Two of these strips, side by side on 20° slopes like a roof, push across the knuckle of a powered finger and so bend it. Each is bonded at both ends on a slider, on seats 5 mm long with a 1.3 mm locating peg in the middle; the pegs stand 75 mm apart. Between them the strip slides through a guide slot 4 mm wide, then crosses a 32 mm gap that bends by 35°, 6.5 mm outside the fixed blade on which the joint turns. The pair carries 50 N in compression and is backed by loose leaves on its outer side. A year's sets take 60 strips, used dry.

The strip has to push hard yet bend easily. Extra-hard 301 stainless, laser-cut and left flat, does both.

Thickness is the main choice. At 0.2 mm and a bend radius of 32 / 0.611 + 6.5 = 59 mm, a strip that rolls flat as it bends sees 190,000 × 0.2 / 118 = 322 MPa. That leaves room, up to a yield of about 1,850, for the twist that its slope adds. Bent flat, the pair takes some 14 N mm of the 50 × 6.5 = 325 N mm that the push offers. At 0.4 mm it would take eight times that, about a third of the push.

Bare, one strip would buckle at about 16 N over the gap, against its 25 N share, so it relies on the leaves that back it.

It is 3.3 mm wide over its whole length, which fits the 4 mm slot. The length is 80 mm, so that both 5 mm seats are filled. A 1.5 mm hole 2.5 mm from each end drops over its peg and leaves 0.9 mm of steel on each side.

The part in CadQuery (millimetres):

```python
"""Index finger MCP driven blade. It has no neck: only the strips over the shorter outer gaps are narrowed there, so that they bend as readily as the knuckle. Inside the guides it runs on their ledges."""

import cadquery as cq

BLADE_T = 0.2
DRIVEN_W, DRIVEN_SEAT = 3.3, 5
PEG_D = 1.3
PUSH_HEAD = (20, 32)

# Index finger: the length of its first guide, from its pivot, and of the gap after it
guide, gap = 70, 32

# Rear and front end of the driven blades over the gap; in a link slider they butt on the next pair.
rear, front = PUSH_HEAD[1] - DRIVEN_SEAT, guide + gap + DRIVEN_SEAT
length = front - rear

blade = (
    cq.Workplane("XY")
    .moveTo(length / 2, 0)
    .rect(length, DRIVEN_W)
    .pushPoints([(DRIVEN_SEAT / 2, 0), (length - DRIVEN_SEAT / 2, 0)])
    .circle(PEG_D / 2 + 0.1)  # for the sliders' pegs
    .extrude(BLADE_T / 2, both=True)
)

result = blade
```
